Close the rear of a telescopic boom whose outer tube measures 251 x 351 mm with 8 mm walls. With the tube's centre as datum, the telescope cylinder's flange, 150 x 280 mm, sits against the inside with four M16 threads at (±55, ±115). It pushes back with 90 kN and pulls with 46 kN, on a line 50 mm above the centre. Two lugs, 25 mm thick, are welded behind, flush with the tube's sides, and link the boom to its foot pin. The lift cylinders push the boom forward, away from this pin, so the lugs pull on the plate with up to 340 kN in all. A 25 mm hose must pass to the cylinder at (0, −115). The boom works in wet concrete mist; 25 a year.

The cylinder's push decides the thickness. Half of the 90 kN goes to each side wall along the flange's 280 mm, with 42.5 mm between flange and wall. A 25 mm plate then bends to 45,000 × 42.5 / (280 × 104) = 66 MPa on average. The push sits 50 mm high, which raises this to 66 × (1 + 6 × 50 / 280) = 137 MPa at the flange's top. In the pull, each upper M16 screw carries 46 × 165 / 230 / 2 = 16.5 kN.

The lugs stand directly behind the tube's side walls, so the boom's pull passes straight through the plate. The welds must carry it: 170 kN a side makes 170,000 / (351 × 5) = 97 MPa in a fillet weld of 5 mm throat along the wall. If the inner boom jams as it extends, the telescope cylinder's push adds 45 kN a side to the tube's weld, which then sees 215,000 / (351 × 5) = 123 MPa. I cut the plate by laser from S355, 265 x 371 mm: 7 mm larger than the tube at the sides and 10 mm above and below, as a ledge for the weld. Four 17.5 mm holes let the screws in from behind. A 40 mm hole between the lower two takes the hose. The corners are rounded to 20 mm and the edges broken.

CAD program (build123d, mm):

```python
"""Boom end."""

from build123d import *

SIDES = (-1, 1)


def grid(u, v, centre=(0, 0)):
    """Four points u by v apart, or two if one of these is 0."""
    return sorted({(centre[0] + a * u / 2, centre[1] + b * v / 2) for a in SIDES for b in SIDES})


CLEAR = {3: 3.2, 5: 5.5, 6: 6.6, 8: 9, 10: 11, 12: 13.5, 16: 17.5, 20: 22, 24: 26}
PAD_T = 16.5
PAD_PLAY = 1  # a side, for the scatter of tubes, welds and paint
INNER_SECTION = (200, 200, 10)
TAIL_SEAT_SECTION = (100, 100, 8)
SHELL_T = 8
BOOM_W = INNER_SECTION[0] + 2 * (PAD_T + PAD_PLAY + SHELL_T)
BOOM_H = BOOM_W + TAIL_SEAT_SECTION[1]
END_T = 25
TELESCOPE_BOLTS = grid(110, 230)


def rectangle(w, h, r=0, centre=(0, 0)):
    with BuildSketch() as s:
        with Locations(centre):
            RectangleRounded(w, h, r) if r else Rectangle(w, h)
    return s.sketch


def plate(sketch, plane, t, mode=Mode.ADD):
    """A plate that lies evenly about the plane."""
    extrude(plane.offset(-t / 2) * sketch, t, dir=plane.z_dir, mode=mode)


def pierce(plane, points, d):
    """Holes right through, square to the plane."""
    with Locations(*[plane.location * Pos(*p) for p in points]):
        Hole(d / 2)


with BuildPart() as p:
    plate(rectangle(BOOM_W + 14, BOOM_H + 20, 20), Plane.YZ, END_T)
    pierce(Plane.YZ, TELESCOPE_BOLTS, CLEAR[16])
    pierce(Plane.YZ, [(0, TELESCOPE_BOLTS[0][1])], 40)  # hose way

result = p.part
```
